Current of 10 A leaves a capacitor through this part, which is moulded into a phenolic lid. Take its top contact face as datum. The lid surrounds it from 3 to 16 mm below that face. A flat copper bar with a 5.5 mm hole is pressed on the face by an M5 screw that enters 8.6 mm, tightened to 2.5 N·m. Below the lid, a stack of three aluminium tabs, 0.6 mm in all, and a 1 mm washer must be fastened permanently; both have 5.4 mm holes. The inside holds electrolyte at up to 0.9 MPa, so nothing may leak through. The mate for the other pole stands 28.5 mm away. 36,000 are made a year.

Electrolyte attacks mixed metals, so the terminal is aluminium like its tabs. At 36,000 a year it is cold-headed from 1050 wire, then drilled and tapped.

The body is 12 mm across and 17 mm long, ending 1 mm below the lid so the tabs lie clear of it. The M5 thread is 11 mm deep in a 13 mm hole, which leaves room below the screw and 4 mm of solid metal against leakage. At 2.5 N·m the screw pulls about 2,500 N; with 60 % of the thread's length in shear, that is 2,500 / (0.6 x π x 5 x 8.6) = 31 MPa.

A hexagonal collar, 15 mm across flats and 3 mm thick, is buried in the lid. Its flats take the screw's torque and its faces the pressure. The 5.2 mm stub passes through tabs and washer and is riveted to a 7.5 mm head. 1050 is only 99.5 % pure, so leakage current has to be tested.

The model, in OpenSCAD:

```openscad
// Terminal.

$fn = 96;

TERMINAL_D = 12;
TERMINAL_L = 17;
THREAD_L = 11;
DRILLED_L = 13;
COLLAR_FLATS = 15;
COLLAR_T = 3;
COLLAR_DROP = 10.5;
STUB_D = 5.2;
RIVET_D = 7.5;
RIVET_H = 1.5;
TABS = 3;
TAB_T = 0.2;
TAB_WASHER_T = 1;
PACK = TABS * TAB_T;
M5 = 5;
M5_TAP_DRILL = 4.2;
eps = 0.01;

module terminal() {
    difference() {
        union() {
            translate([0, 0, -TERMINAL_L])
                cylinder(d = TERMINAL_D, h = TERMINAL_L);
            // the buried hexagon takes pressure and screw torque
            translate([0, 0, -COLLAR_DROP - COLLAR_T])
                cylinder(r = COLLAR_FLATS / 2 / cos(30), h = COLLAR_T, $fn = 6);
            translate([0, 0, -TERMINAL_L - PACK - TAB_WASHER_T]) {
                translate([0, 0, -eps])
                    cylinder(d = STUB_D, h = PACK + TAB_WASHER_T + 2 * eps);
                translate([0, 0, -RIVET_H])
                    cylinder(d = RIVET_D, h = RIVET_H);
            }
        }
        translate([0, 0, -THREAD_L])
            cylinder(d = M5, h = THREAD_L + eps);
        translate([0, 0, -DRILLED_L])
            cylinder(d = M5_TAP_DRILL, h = DRILLED_L + eps);
    }
}

terminal();
```
